This part closes one side of a robot's still body and carries a wheel. Datum: ball centre, z outward along the axle.
- Gearbox: 12 x 10 mm, face at z = 29; its stall torque of 0.15 N m has to be held.
- Bearing: 8 x 12 x 3.5, from z = 31.5; only its inner ring turns.
- Body shells: round seat 84.1 mm across, outer edge at z = 20.5. Screw bosses end at z = 17.2, on a 37.5 mm radius at 60, 120, 225 and 315°.
- Wheel: rim starts at z = 21.2, inner radius 38 mm. Screw heads must clear it.
- Light board: ring 62/39 mm, back at z = 24.5, holes on a 23.5 mm radius at 30, 150 and 270°; a two-wire lead goes inward.
- Screws 2 mm. Loose pet hair about; warm air should pass into the wheel.
- 100,000 a year.

Motor and wheel have to share one axis, so gearbox socket and bearing seat belong in the same piece. I injection mould it in PC-ABS: the cavity forms the seat, the core the socket.

The base is a disc 84 mm across and 1.5 thick. A tapered tower rises from it to the bearing. Inside, a 12.1 x 10.1 mm socket, 4 mm deep, centres the gearbox and takes its torque on flat walls.

The bearing's outer ring is a light press fit against a shoulder with a 10.8 mm opening, which leaves the inner ring free. Two screws with 7 mm washer heads, 9 mm from the axis, overlap the outer ring by 0.5 mm and keep it in.

A skirt of 37.2 mm radius reaches into the wheel's rim to z = 24, a 0.8 mm gap that hair must find its way round. The four screw cups stand in its way: their 4.4 mm pockets cut right through the skirt, and alone would leave slots about 3.5 mm wide, straight into the wheel. So a 1 mm wall up to z = 24 carries the skirt round the inner side of each pocket; a full ring would hit the wheel's rim. The gap widens there to 2.8 mm, but hair still has to climb over the wall. Four cups sink the screw heads, three posts carry the light board, and ten 8 mm holes pass air.

The part in build123d (millimetres):

```python
"""Side plate."""

from math import cos, radians, sin, tan
from build123d import *

DRAFT, FINE_DRAFT = 1.0, 0.6
BOSS_D = 4.2
PILOT_D = 1.7
CLEAR_D = 2.2
RIB = 1.2
RIB_ROOT = RIB / 2  # radius at the root of a collar or boss; walls meet with half their thickness
BAND_HALF = 20.5
PLATE_SCREW_R, PLATE_SCREW_ANGLES, PLATE_BOSS = 37.5, (60, 120, 225, 315), (11.5, 17.2)
PLATE_SCREWS = [(PLATE_SCREW_R * cos(radians(a)), PLATE_SCREW_R * sin(radians(a))) for a in PLATE_SCREW_ANGLES]
MOTOR_W = 12
MOTOR_H = 10
MOTOR_FACE = 29
RING_Z = 24.5
RING_SCREW_R = 23.5
RING_SCREW_ANGLES = (30, 150, 270)
RING_HOLES = [(RING_SCREW_R * cos(radians(a)), RING_SCREW_R * sin(radians(a))) for a in RING_SCREW_ANGLES]
PLATE_R, PLATE_T, SKIRT_R, SKIRT_Z = 42, 1.5, 37.2, 24
GATE_FLAT = 0.6  # a flat on the rim keeps the gate's vestige off the shells' seat
TOWER_ROOT_R, TOWER_TOP_R, CABLE_HOLE_D = 17, 13.5, 5
AIR_HOLE_D, AIR_HOLE_R, AIR_HOLE_ANGLES = 8, 30, (-70, -15, 10, 44, 79)  # and mirrored; warm air passes into the wheels
BEARING_OD = 12
BEARING_W = 3.5
BEARING_Z = 31.5
BEARING_TOP = BEARING_Z + BEARING_W
SHOULDER_D = 10.8
KEEPER_Y = 9
CUP_FLOOR = PLATE_BOSS[1] + PLATE_T
UP = (Align.CENTER, Align.CENTER, Align.MIN)


def lean(height, draft=DRAFT):
    return abs(height) * tan(radians(draft))


def post(x, y, tip, root, d=BOSS_D, draft=FINE_DRAFT, on=Plane.XY, mode=Mode.ADD):
    """A drafted round post, d across at its free end."""
    with Locations(on.location * Plane((x, y, root), z_dir=(0, 0, tip - root)).location):
        Cone(d / 2 + lean(tip - root, draft), d / 2, abs(tip - root), align=UP, mode=mode)


def rod(x, y, z0, z1, d, on=Plane.XY, mode=Mode.ADD):
    with Locations(on.location * Pos(x, y, min(z0, z1))):
        Cylinder(d / 2, abs(z1 - z0), align=UP, mode=mode)


def bore(x, y, z0, z1, d=PILOT_D, on=Plane.XY):
    rod(x, y, z0, z1, d, on, Mode.SUBTRACT)


def pilot(x, y, mouth, end, d=PILOT_D, on=Plane.XY, mode=Mode.SUBTRACT):
    """The drafted hole of a thread-forming screw, about d across at its mouth and narrower below."""
    post(x, y, end, mouth, d - 2 * lean(abs(end - mouth) - 1.5 * d), on=on, mode=mode)


def block(x, y, z0, z1, w, l, mode=Mode.ADD):
    with Locations((x, y, min(z0, z1))):
        Box(w, l, abs(z1 - z0), align=UP, mode=mode)


def rib(x, y, tip, root, w, l, draft=FINE_DRAFT, corner=0, on=Plane.XY, mode=Mode.ADD):
    """A drafted rib or pad, w by l at its free end."""
    grow = lean(tip - root, draft)
    with BuildSketch(Plane(on.location * Plane((x, y, root), (1, 0, 0), (0, 0, tip - root)).location)) as foot:
        if corner:
            RectangleRounded(w + 2 * grow, l + 2 * grow, corner + grow)
        else:
            Rectangle(w + 2 * grow, l + 2 * grow)
    extrude(foot.sketch, abs(tip - root), taper=draft, mode=mode)


def round_corners(outline, corners):
    """Rounds the corners (u, v, radius) of the sketch that is being drawn."""
    for u, v, radius in corners:
        fillet(outline.vertices().sort_by_distance((u, v))[0], radius)


def turned(*points, mode=Mode.ADD):
    """Revolves an outline of (r, z) points about z; a third size rounds that corner."""
    with BuildSketch(Plane.XZ) as outline:
        Polygon(*[point[:2] for point in points], align=None)
        round_corners(outline, [point for point in points if len(point) == 3])
    revolve(outline.sketch.faces(), Axis.Z, mode=mode)


def at_height(edges, z):
    """The edges that lie level at z."""
    return edges.filter_by(lambda edge: all(abs((edge @ t).Z - z) < 0.001 for t in (0, 0.4, 1)))


def cup_pockets(mode=Mode.SUBTRACT):
    for x, y in PLATE_SCREWS:
        post(x, y, CUP_FLOOR, SKIRT_Z, 4.4, DRAFT, mode=mode)


back, top = BAND_HALF - PLATE_T, MOTOR_FACE + PLATE_T
seat, r = BEARING_OD / 2 - 0.015, PLATE_T / 2
with BuildPart() as plate:
    # disc, labyrinth skirt, tower and bearing seat
    turned((TOWER_ROOT_R - 1.1, back, r + PLATE_T), (PLATE_R, back), (PLATE_R - 0.05, BAND_HALF), (SKIRT_R, BAND_HALF, RIB_ROOT),
           (SKIRT_R - 0.1, SKIRT_Z), (SKIRT_R - 1.1, SKIRT_Z), (SKIRT_R - 1.2, BAND_HALF, RIB_ROOT), (TOWER_ROOT_R, BAND_HALF, r),
           (TOWER_TOP_R, top, r + PLATE_T), (seat + 1.7, top, r), (seat + 1.6, BEARING_TOP), (seat + 0.3, BEARING_TOP),
           (seat, BEARING_TOP - 0.6), (seat, BEARING_Z), (SHOULDER_D / 2, BEARING_Z), (SHOULDER_D / 2 - 0.05, MOTOR_FACE),
           (TOWER_TOP_R - 1.1, MOTOR_FACE, r))
    block(PLATE_R, 0, back, BAND_HALF, 2 * GATE_FLAT, PLATE_R, Mode.SUBTRACT)
    # socket that pilots the gearbox and takes its torque
    rib(0, 0, MOTOR_FACE - 4, MOTOR_FACE, MOTOR_W + 2.8, MOTOR_H + 2.8, DRAFT, 1)
    fillet(at_height(plate.edges(Select.LAST), MOTOR_FACE), RIB_ROOT)
    rib(0, 0, MOTOR_FACE, MOTOR_FACE - 4, MOTOR_W + 0.1, MOTOR_H + 0.1, mode=Mode.SUBTRACT)
    rib(0, 0, MOTOR_FACE - 3.4, MOTOR_FACE - 4, MOTOR_W + 0.1, MOTOR_H + 0.1, 35, mode=Mode.SUBTRACT)
    for y in (-KEEPER_Y, KEEPER_Y):
        post(0, y, BEARING_TOP, top)
        pilot(0, y, BEARING_TOP, MOTOR_FACE)
    for x, y in RING_HOLES:
        post(x, y, RING_Z, BAND_HALF)
        pilot(x, y, RING_Z, back)
    # cups that sink the screw heads clear of the wheel
    for x, y in PLATE_SCREWS:
        post(x, y, PLATE_BOSS[1], back, 7, DRAFT)
        bore(x, y, PLATE_BOSS[1], CUP_FLOOR, CLEAR_D)
        # a wall carries the skirt round the inner side of the pocket, and ends within the skirt, clear of the wheel's rim
        with BuildPart():
            post(x, y, SKIRT_Z, back, 6.6)
            rod(0, 0, 0, top, 2 * SKIRT_R - RIB, mode=Mode.INTERSECT)
    cup_pockets()
    bore(0, RING_SCREW_R, back, BAND_HALF, CABLE_HOLE_D)
    for angle in map(radians, AIR_HOLE_ANGLES):
        for way in (-1, 1):
            bore(way * AIR_HOLE_R * cos(angle), AIR_HOLE_R * sin(angle), back, BAND_HALF, AIR_HOLE_D)

result = plate.part
```
